This is the right thigh of a desk robot, joining the hip's output to the knee servo. Coordinates run from the hip axis and the robot's middle: x outward to its right, y rearward, z up. The hip horn, 20 mm across with four M3 threads on a 14 mm circle, has its face at x 20.5, looking inward; the knee servo, 40.7 × 19.7 mm, has its axis at z −49, output outward, long end down, and tabs seated at x 44.1 on screws at y ±5, z −34.9 and −83.4, its case reaching in to x 17.5. The thigh swings 30° each way beneath a floor at z 30 and beside a hip housing whose underside fills a 29.9 mm radius from x 32.5 outward and behind the axis runs back to y 40 at z −12.5, with the hip servo standing out of it to x 28, stays above the foot at z −89.5 and inside the shin at x 55, and guides two flat servo leads up to the head at x 18, behind the leg; either joint can stall at 1.08 N m, and 2 are built a year. A cover is hot-glued over the inner side and a trim on the front, and a 2 mm pin through the shin's armour sets the knee's zero in a hole at y 16.5, z −69.

Bending runs along the leg, so I print the thigh in PLA on its inner side: the layers lie along the load, and both seats open upward. Four screws pass through 7 mm of plastic into the hip horn. At stall each carries 1.08 ÷ (4 × 0.007) = 39 N.

The top is narrow and the lower part wide. It steps out under the hip housing and is hollowed there to 30.8 mm. The top's corners lie 28.5 mm from the axis, so they pass 1.5 mm under the floor at any swing.

The knee servo's pocket has 0.3 mm a side. A duct runs on each side of it behind a 2 mm wall, and the rear one carries both leads to a window near the hip. Three slots from the back bring air to the servo.

The part in CadQuery (millimetres):

```python
"""Thigh right. It is drawn as the left thigh, with x outward, and mirrored at the end, so the finished part lies at negative x."""

import math
import cadquery as cq

THIGH_L = 49
WALL, PLAY, LEAD_IN = 2, 0.2, 0.5
PILOT_D = 2.3
PILOT_DEPTH = 9
PILOT_LEAD_IN = 0.3
CLEAR_D = 3.4
HEAD_ROOM_D = 6.4
PRY_W, PRY_DEPTH, PRY_REACH = 4, 1.5, 2.5  # a small screwdriver gets under what is hot-glued over screws
SETTING_D = 2.2  # two such holes take a 2 mm pin when their joint stands at zero
AIR_W = 3.5  # slots that cool the servos
PLUG_WAY = (10, 7)  # a servo plug passes
CORE_D, LEAD_BEND = 1.3, 5.7  # one core of a flat lead, and the radius of the middle one at its tightest
SERVO_W, SERVO_NOSE, SERVO_TAIL = 19.7, -10.2, 30.5
SERVO_MID = (SERVO_NOSE + SERVO_TAIL) / 2
TAB_PITCH = (10, 48.5)
TAB_HOLES = [(i * TAB_PITCH[0] / 2, SERVO_MID + j * TAB_PITCH[1] / 2) for j in (-1, 1) for i in (-1, 1)]
GROMMET_W = 4.4
GROMMET_L = 3
HORN_D = 20
HORN_FACE = 17.9
HORN_PCD = 14
HORN_HOLES = [(HORN_PCD / 2 * math.cos(a), HORN_PCD / 2 * math.sin(a)) for a in map(math.radians, (45, 135, 225, 315))]
POCKET_PLAY = 0.3
POCKET_HALF, POCKET_NOSE, POCKET_TAIL = SERVO_W / 2 + POCKET_PLAY, SERVO_NOSE - POCKET_PLAY, SERVO_TAIL + POCKET_PLAY
GROOVE_HALF, GROOVE_END = GROMMET_W / 2 + POCKET_PLAY, SERVO_NOSE - GROMMET_L - LEAD_BEND - CORE_D / 2
HIP_SEAT, LEG_SEAT = 38.4, 44.1  # where the tabs bear: hip; knee and ankle
HIP_HORN = HIP_SEAT - HORN_FACE
BARREL_IN = 32.5
BARREL_FRONT = -25.5
BARREL_FLAT = 15.5
THIGH_IN, THIGH_NECK, THIGH_HALF, THIGH_TOP, THIGH_CHIN, THIGH_END, THIGH_EDGE = 13.5, 26.8, 23, 27, -77.5, -86.5, 2.5
THIGH_SIDE = [(-9, THIGH_TOP), (-THIGH_HALF, 19), (-THIGH_HALF, THIGH_CHIN), (-11, THIGH_END), (11, THIGH_END), (THIGH_HALF, THIGH_CHIN), (THIGH_HALF, 19), (9, THIGH_TOP)]
THIGH_FRONT = [(THIGH_IN, THIGH_TOP), (THIGH_IN, THIGH_END), (46, THIGH_END), (48, THIGH_CHIN), (44.5, -27.5), (35.5, -27.5), (THIGH_NECK, -18), (THIGH_NECK, THIGH_TOP)]
DUCT = [(THIGH_IN, 15), (THIGH_IN, -74), (43.5, -74), (41, -33), (28, -33), (24.8, -29), (24.8, 15)]
DUCT_IN, DUCT_OUT = 12.2, 21
KNEE_LEAD_WAY = [(THIGH_IN, -THIGH_L - POCKET_NOSE), (31.5, -THIGH_L - POCKET_NOSE), (22.5, -25.5), (THIGH_IN, -25.5)]
THIGH_AIR_L, THIGH_AIR, THIGH_PRY_Z = 19, [(28.5, z) for z in (-56, -62, -68)], -40
KNEE_SETTING = (16.5, -20)  # from the knee axis, through armour and thigh
THIGH_FACET, THIGH_FACET_DEPTH = 6, 0.6
TRIM_EYES = [[(38, -69.7), (31.3, -55), (24.5, -55), (20, -69.7)], [(22.3, -1.5), (22.3, 11), (15.3, 11), (20.3, -1.5)]]


def side(x):
    """Coordinates (y, z); extrudes toward +x."""
    return cq.Workplane("YZ", origin=(x, 0, 0))


def front(y):
    """Coordinates (x, z); extrudes toward -y."""
    return cq.Workplane("XZ", origin=(0, y, 0))


def span(plane, u0, u1, v0, v1):
    return plane.polyline([(u0, v0), (u1, v0), (u1, v1), (u0, v1)]).close()


def mouth(x, y0, y1, z0, z1):
    """The lead-in of a square pocket that runs from x toward -x."""
    sections = [
        cq.Wire.makePolygon(
            [(x - LEAD_IN + g, y0 - g, z0 - g), (x - LEAD_IN + g, y1 + g, z0 - g), (x - LEAD_IN + g, y1 + g, z1 + g), (x - LEAD_IN + g, y0 - g, z1 + g)],
            close=True,
        )
        for g in (LEAD_IN, 0)
    ]
    return cq.Workplane(obj=cq.Solid.makeLoft(sections))


def horn_seat(x, depth):
    """The seat that centres a horn, with its lead-in; depth runs from the horn's face to the mouth."""
    r, rim = HORN_D / 2 + PLAY, x + depth
    half = [(x, 0), (x, r), (rim - LEAD_IN, r), (rim, r + LEAD_IN), (rim, 0)]
    return front(0).polyline(half).close().revolve(360, (0, 0, 0), (1, 0, 0))


def make_thigh_left():
    knee, depth = -THIGH_L, LEG_SEAT - THIGH_IN
    thigh = (
        side(THIGH_IN).polyline(THIGH_SIDE).close().extrude(40)
        .intersect(front(0).polyline(THIGH_FRONT).close().extrude(THIGH_HALF, both=True))
    )
    bevel = [(-THIGH_FACET, 1), (-THIGH_FACET, 0), (THIGH_FACET_DEPTH - THIGH_EDGE, -THIGH_FACET_DEPTH), (1, -THIGH_EDGE - 1), (1, 1)]
    for s in (-1, 1):
        corners = [
            cq.Wire.makePolygon([(x + u, s * (THIGH_HALF + v), z) for u, v in bevel], close=True)
            for x, z in ((48.4, THIGH_END), THIGH_FRONT[4])
        ]
        thigh = thigh.cut(cq.Workplane(obj=cq.Solid.makeLoft(corners)))
    # raised fields that set the trim in its place
    for points in TRIM_EYES:
        thigh = thigh.union(front(-THIGH_HALF).polyline(points).close().offset2D(-PLAY, "intersection").extrude(0.5))
    # room to swing under the hip housing
    swing = math.hypot(BARREL_FRONT, BARREL_FLAT) + 1
    thigh = (
        thigh.cut(side(BARREL_IN - 1.2).circle(swing).extrude(20))
        .cut(span(side(BARREL_IN - 1.2), 0, THIGH_HALF, -swing, 0).extrude(20))
        .cut(span(side(THIGH_NECK), 0, THIGH_HALF, -26, 0).extrude(20))
    )
    # seat of the hip horn
    thigh = (
        thigh.cut(horn_seat(HIP_HORN, THIGH_NECK - HIP_HORN))
        .cut(side(THIGH_IN).pushPoints(HORN_HOLES).circle(CLEAR_D / 2).extrude(HIP_HORN - THIGH_IN))
        .cut(side(THIGH_IN).circle(HEAD_ROOM_D / 2).extrude(HIP_HORN - THIGH_IN))
    )
    # pocket of the knee servo
    thigh = (
        thigh.cut(span(side(THIGH_IN), -POCKET_HALF, POCKET_HALF, knee - POCKET_TAIL, knee - POCKET_NOSE).extrude(depth))
        .cut(span(side(LEG_SEAT), -POCKET_HALF - LEAD_IN, POCKET_HALF + LEAD_IN, THIGH_END, knee - GROOVE_END).extrude(5))
        .cut(span(side(THIGH_IN), -GROOVE_HALF, GROOVE_HALF, knee - POCKET_NOSE, knee - GROOVE_END).extrude(depth))
        .cut(mouth(LEG_SEAT, -POCKET_HALF, POCKET_HALF, knee - POCKET_TAIL, knee - POCKET_NOSE))
        .copyWorkplane(side(LEG_SEAT))
        .pushPoints([(u, knee - v) for u, v in TAB_HOLES])
        .cskHole(PILOT_D, PILOT_D + 2 * PILOT_LEAD_IN, 90, depth=PILOT_DEPTH)
    )
    # two ducts; the rear one takes the knee and ankle leads
    for y in (-DUCT_IN, DUCT_OUT):
        thigh = thigh.cut(front(y).polyline(DUCT).close().extrude(DUCT_OUT - DUCT_IN))
    plug_way = (
        side(38).center((DUCT_IN + DUCT_OUT) / 2, knee + 3)
        .rect(PLUG_WAY[1], PLUG_WAY[0]).extrude(12)
        .edges("|X").fillet(1.5)
    )
    thigh = (
        thigh.cut(front(DUCT_IN).polyline(KNEE_LEAD_WAY).close().extrude(DUCT_IN + GROOVE_HALF))
        .cut(plug_way)
        .cut(span(side(THIGH_IN), DUCT_OUT, THIGH_HALF, -1, 9).extrude(PLUG_WAY[0] - 1))
    )
    # air slots from the back to both broad sides of the servo, setting hole of the knee, and notch to prise the cover off
    air = (
        front(THIGH_HALF).pushPoints(THIGH_AIR)
        .rect(THIGH_AIR_L, AIR_W).extrude(THIGH_HALF + DUCT_IN + 1)
        .edges("|Y").fillet(1)
    )
    return (
        thigh.cut(air)
        .cut(side(LEG_SEAT - WALL).center(KNEE_SETTING[0], knee + KNEE_SETTING[1]).circle(SETTING_D / 2).extrude(10))
        .cut(side(THIGH_IN).center(THIGH_HALF, THIGH_PRY_Z).rect(2 * PRY_REACH, PRY_W).extrude(PRY_DEPTH))
    )


left = make_thigh_left()

result = left.mirror("YZ")
```
